This is the right half of a drone's pod section where the main wing spar crosses. Positions are x outboard from the centreline, y behind the nose, z up, in mm.
- Fills y 295 to 370, x 0 to 149, inside the given pod surface: up to 125 deep at the centre, thinning to the wing section.
- Spar: 10 mm tube along x at y 318, z 4, free to slide; 37.5 N upward.
- Wing bar: 12 × 5, entering 22 mm at y 303, z 4.
- Section ahead: 4.2 mm wide locating holes at (x 30, z −62) and (110, 0). Section behind: 4 mm pegs, 3 long, at (30, −48) and (120, 5).
- Left half: 4 mm pegs at y 307 and 355, about 7 above the belly.
- Electronics plate: underside at z −24, 56 out.
- Battery tray: comes from ahead and ends at y 297, underside at z −54, 32 out.
- Hatch from y 319, 53 out there and 46 out at y 370, front corners 20 in radius; its latch hooks under z 41.
- Plug opening at the wing: 23 × 15 at y 337, z 6.
- Weight matters. 100 a year.

The spar decides the inside. A 10.3 mm sleeve with 1 mm walls runs from x 58 to 149. Spread over these 91 mm, 37.5 N would be only 0.04 MPa, but the spar bends and presses on the sleeve's ends. With the wing's lift about 220 mm outboard of x 149, that is about 37.5 × 220 / 91 = 91 N at the inner end and 91 + 37.5 = 128 N at the outer one. On 10 mm of the sleeve this is 1.3 MPa, which foaming PLA still bears. A 1.7 mm frame in line with it takes the load to the skin. Inboard of 58 this frame and the rear one are open for the electronics, with their floor at z −24 under the plate.

The part must be light, so it is printed in foaming PLA with a 1 mm skin. It stands on its 1 mm root rib, and the front pegs are sloped on the side toward the bed. The wing bar gets a solid block with a 12.2 × 5.2 socket.

The rear peg holes are slots, 4.2 × 5.4, because two prints don't shrink alike; the round hole that locates this seam is in the left half. A 13 mm high flange along the belly gives the halves a face to glue. The hatch lies on a 5 mm ledge, which is deepened at the centre to z 41 for the latch.

The model, in CadQuery:

```python
"""Right fuselage 3. It is built as a left half, with x outboard, and then mirrored, so the finished part lies at negative x."""

import math
import cadquery as cq

FAR = 1100
POD_WALL = 1.0
RIB, SPAR_FRAME = 1.0, 1.7
BLUNT = 0.15  # off the highest and lowest corner of a fuselage section
SLIDE_FIT = 0.3
GLUE_FIT = 0.2
END_ROOM = 0.4  # a peg's hole is so much deeper than the peg is long
PEG_D, PEG_L = 4, 3  # locate the glued seams
PEG_FLOAT = 1.2  # a peg's slot is so much longer than wide, for prints that shrink unequally
WING_FOIL = ((0.024, 0.047, 0.143, 0.076, 0.053), (-0.02, -0.033, -0.029, -0.02, -0.009))
TRAILING_EDGE = 1.0
JOINT_X, ROOT_PLATE = 150, 1
POD_X = JOINT_X - ROOT_PLATE
ROOT_CHORD = (276, 503)
MAIN_SPAR_D = 10
MAIN_SPAR_Y = 318
SPAR_Z = 4
PLUG_WAY = (337, 6, 23, 15)
RETAINER_L, RETAINER_W, RETAINER_T = 46, 12, 5
RETAINER_Y = 303
POD_ROWS = [
    (0, 0, 629, -33, -18, 24, 11, 101, 32, 6, -54, -74, -75, -134, -40, -20),
    (6, 1, 632, -33, -17, 16, 25, 89, 32, 6, -54, -74, -75, -134, -40, -20),
    (15, 4, 620, -33, -15, 6, 34, 75, 44, -4, -53, -75, -79, -118, -54, -10),
    (27, 13, 581, -33, -14, 0, 33, 62, 55, -5, -52, -73, -79, -98, -75, -7),
    (41, 32, 563, -32, -16, -2, 30, 55, 47, -4.5, -51, -67, -77, -83, -73, -5.5),
    (54, 67, 545, -30, -15, -3, 27, 52, 36, -3.5, -45, -59, -72, -71, -61, -4.5),
    (66, 131, 534, -23, -5, 1, 27, 47, 25, -2.5, -40, -51, -62, -55, -46, -3.5),
    (78, 204, 526, -15, 8, 3, 29, 41, 16, -1.5, -35, -36, -48, -38, -30, -2.5),
    (90, 241, 519, -8, 9, 4, 33, 35, 11, -0.5, -20, -24, -39, -25, -20, -1.5),
    (104, 260, 513, -3, 9, 7, 35, 27, 9, 0.5, -11, -17, -28, -11, -12, -0.5),
    (122, 272, 507, 0, 7, 9, 34, 21, 10, 0.5, -6, -11, -15, -4, -7, -0.5),
    (139, 275, 504, 0, 6, 11, 33, 18, 12, 0.5, -5, -8, -8, -4, -3, -0.5),
]
POD_SEAMS = (295, 370)
TRAY_Z = -54
PLATE_Z = -24
BAY_X = 58
FRAMES = {  # half of the opening in each frame, from the floor up
    POD_SEAMS[0]: [(44, TRAY_Z), (76, -26), (76, 2), (22, 26)],
    MAIN_SPAR_Y: [(BAY_X, PLATE_Z), (BAY_X, 11), (22, 26)],
    POD_SEAMS[1]: [(BAY_X, PLATE_Z), (66, -12), (66, 6), (41, 17), (41, 60)],
}
SEAM_PEGS = {POD_SEAMS[0]: [(30, -62), (110, 0)], POD_SEAMS[1]: [(30, -48), (120, 5)]}  # x, z
KEEL_H, KEEL_PEGS = 13, (307, 355)  # gluing flange between the halves, and its pegs' y
REAR_HATCH = ((319, 53, 20), (478, 32, 32))
HATCH_SEAT = 1.6
LEDGE_T = 1.4
LEDGE_W = 5
HATCH_LOW, LEDGE_FLARE = 17, 20  # z under the rim, slope of the ledge's back
LATCH_Z = 41
GUIDE_W = 11
X = cq.Vector(1, 0, 0)
Y = cq.Vector(0, 1, 0)
ALL = (-FAR, FAR)


def about(middle, width):
    return middle - width / 2, middle + width / 2


def block(xs, ys, zs):
    """A box between three pairs of limits."""
    low, high = zip(xs, ys, zs)
    return cq.Workplane("XY", origin=low).box(*(b - a for a, b in zip(low, high)), centered=False)


def peg(x, y, z):
    """A locating peg with its lead-in; one that prints lying is sloped on the side toward the bed."""
    stud = cq.Workplane("XZ", origin=(x, y, z)).circle(PEG_D / 2).extrude(PEG_L)
    stud = stud.faces("<Y").edges().chamfer(0.7)
    side = PEG_D / 2 + 0.3
    slope = (
        cq.Workplane("XY", origin=(x, y, z))
        .polyline([(side, 0), (side - PEG_D, -PEG_D), (side, -PEG_D)])
        .close()
        .extrude(PEG_D, both=True)
    )
    return stud.cut(slope)


def cut_peg_holes(part, feet, way):
    """The holes of one seam: the first is round, and the others are slots that point at it."""
    first, *others = [cq.Vector(*foot) for foot in feet]
    depth = PEG_L + END_ROOM
    hole_d = PEG_D + GLUE_FIT
    part = part.cut(cq.Workplane(cq.Plane(first, normal=way)).circle(hole_d / 2).extrude(depth))
    for foot in others:
        plane = cq.Plane(foot, xDir=foot - first, normal=way)
        part = part.cut(cq.Workplane(plane).slot2D(PEG_FLOAT + hole_d, hole_d).extrude(depth))
    return part


def foil(x, front, back):
    upper, lower = ([h * (back - front) for h in side] for side in WING_FOIL)
    return (x, front, back, 0, *upper, TRAILING_EDGE / 2, *lower, -TRAILING_EDGE / 2)


def pod_row(u):
    """The row at u, from 0 at the ridge to 1 at the wing joint, on the cubic B-spline of the control rows."""
    rows = [*POD_ROWS, foil(POD_X, *ROOT_CHORD)]
    n = len(rows) - 3
    knots, k = [0, 0, 0, *range(n + 1), n, n, n], min(int(u * n), n - 1)
    rows = rows[k:k + 4]
    for r in (1, 2, 3):
        shares = [(u * n - knots[k + j + r]) / (knots[k + j + 4] - knots[k + j + r]) for j in range(4 - r)]
        rows = [[p + (q - p) * f for p, q in zip(rows[j], rows[j + 1])] for j, f in enumerate(shares)]
    return rows[0]


def spot(row, t):
    """A point of a section: t is 0 at the leading edge, 1 at the upper and -1 at the lower trailing edge."""
    heights, t = (row[3], *(row[4:10] if t > 0 else row[10:])), abs(t)
    z = sum(math.comb(6, i) * t ** i * (1 - t) ** (6 - i) * h for i, h in enumerate(heights))
    return cq.Vector(row[0], row[1] + (row[2] - row[1]) * t * t, z)


def outline(row):
    ys = [row[1] + (row[2] - row[1]) * i * (i - 1) / 30 for i in range(7)]
    upper, lower = (
        [cq.Vector(row[0], y, z) for y, z in zip(ys, (row[3], *side))] for side in (row[4:10], row[10:])
    )
    return cq.Wire.assembleEdges([
        cq.Edge.makeBezier(upper),
        cq.Edge.makeLine(upper[-1], lower[-1]),
        cq.Edge.makeBezier(lower[::-1]),
    ])


def inset(row, wall, tail, next_row):
    """The section a wall further in, to `tail` before the trailing edge."""
    chord, count = row[2] - row[1], 14
    last = math.sqrt(1 - tail / chord)

    def inside(t):
        span = spot(next_row, t) - spot(row, t)
        p = spot(row, t) - span.cross(spot(row, t + 0.01) - spot(row, t - 0.01)).normalized() * wall
        return p if 0 < row[0] < POD_X else cq.Vector(row[0], p.y, p.z)

    upper, lower = ([inside(s * last * k / count) for k in range(count + 1)] for s in (1, -1))
    parameters = list(range(count + 1))
    return cq.Wire.assembleEdges([
        cq.Edge.makeSpline(upper, parameters=parameters),
        cq.Edge.makeLine(upper[-1], lower[-1]),
        cq.Edge.makeSpline(lower[::-1], parameters=parameters),
    ])


def belly(y):
    row = pod_row(0)
    return round(spot(row, -math.sqrt(y / row[2])).z)


pod_skin = cq.Workplane(obj=cq.Solid.makeLoft([outline(pod_row(k / 20)) for k in range(21)]))
pod_room = cq.Workplane(obj=cq.Solid.makeLoft(
    [inset(pod_row(k / 20), POD_WALL, 14, pod_row(k / 20 + 0.001)) for k in range(21)]
))


def hatch_prism(grow, depth=0, flare=0):
    """Half a hatch's outline, upright; with a depth, only what lies above that depth under the skin."""
    (front, front_half, front_r), (back, back_half, back_r) = REAR_HATCH
    plan = (
        cq.Sketch()
        .polygon([
            (-front_half, front), (front_half, front), (back_half, back), (-back_half, back), (-front_half, front),
        ])
        .vertices("<Y").fillet(front_r).reset()
        .vertices(">Y").fillet(back_r).reset()
        .wires().val()
    )
    if grow:
        plan = plan.offset2D(grow)[0]
    prism = cq.Workplane(obj=plan).toPending().extrude(50, taper=-flare).translate((0, 0, HATCH_LOW))
    prism = prism.intersect(block((0, FAR), ALL, ALL))
    if depth:
        prism = prism.cut(pod_skin.translate((0, 0, -depth)))
    return prism


def frame(station, span):
    """A frame's plate, less the equipment bay and an air way under its floor."""
    points = FRAMES[station]
    floor = points[0][1]
    bay = (
        cq.Workplane("XZ")
        .polyline([(-2, floor), *points, (-2, points[-1][1])])
        .close()
        .extrude(FAR, both=True)
    )
    air_way = cq.Workplane("XZ", origin=(13, 0, floor - 12)).circle(5).extrude(-FAR)
    return block((-1, JOINT_X), span, (-100, 55)).cut(bay).cut(air_way)


front, back = POD_SEAMS

# The room inside the skin, less the frames, the spar's sleeve, the retainer's block and the keel
sleeve = (
    cq.Workplane("YZ", origin=(BAY_X, MAIN_SPAR_Y, SPAR_Z))
    .circle((MAIN_SPAR_D + SLIDE_FIT) / 2 + POD_WALL)
    .extrude(JOINT_X)
)
keel = (
    cq.Workplane("YZ", origin=(-1, 0, 0))
    .polyline([(front, belly(front) + KEEL_H), (back, belly(back) + KEEL_H), (back, -100), (front, -100)])
    .close()
    .extrude(RIB + 1)
)
room = (
    pod_room
    .intersect(block((-1, POD_X - RIB), (front, back), ALL))
    .cut(frame(front, (front, front + RIB)))
    .cut(frame(MAIN_SPAR_Y, about(MAIN_SPAR_Y, SPAR_FRAME)))
    .cut(frame(back, (back - SPAR_FRAME, back)))
    .cut(sleeve)
    .cut(block(about(JOINT_X, RETAINER_L + 4), about(RETAINER_Y, RETAINER_W + 4), ALL))
    .cut(keel)
)

# The ledge and latch keeper of the hatch
latch_y = REAR_HATCH[0][0]
hollow = (
    room
    .cut(hatch_prism(2.5, HATCH_SEAT + LEDGE_T, LEDGE_FLARE))
    .cut(block(about(0, GUIDE_W), (latch_y - 2, latch_y + LEDGE_W + 1), (LATCH_Z, LATCH_Z + 10)))
)

section = (
    pod_skin
    .intersect(block(ALL, (front, back), ALL))
    .cut(hollow)
    .cut(hatch_prism(0, HATCH_SEAT))
    .cut(hatch_prism(-LEDGE_W))
)
box = section.val().BoundingBox()
section = section.intersect(block(ALL, ALL, (box.zmin + BLUNT, box.zmax - BLUNT)))

# The spar's bore, the retainer's socket and the cable way
spar_bore = (
    cq.Workplane("YZ", origin=(0, MAIN_SPAR_Y, SPAR_Z))
    .circle((MAIN_SPAR_D + SLIDE_FIT) / 2)
    .extrude(JOINT_X)
)
socket = block(
    about(JOINT_X + 0.25, RETAINER_L + 0.5),
    about(RETAINER_Y, RETAINER_W + GLUE_FIT),
    about(SPAR_Z, RETAINER_T + GLUE_FIT),
)
way_y, way_z, way_long, way_high = PLUG_WAY
cable_way = block((POD_X - RIB, POD_X), about(way_y, way_long), about(way_z, way_high)).edges("|X").fillet(3)
section = section.cut(spar_bore).cut(socket).cut(cable_way)

for x, z in SEAM_PEGS[front]:
    section = section.union(peg(x, front, z))

half = section.mirror("YZ")
half = cut_peg_holes(half, [(0, y, belly(y) + KEEL_H / 2 + 0.5) for y in KEEL_PEGS], X * -1)
# Halves are glued into a section first, so a cross seam has one round hole over its whole width.
half = cut_peg_holes(half, [(s * x, back, z) for s in (1, -1) for x, z in SEAM_PEGS[back]], Y * -1)

result = half
```
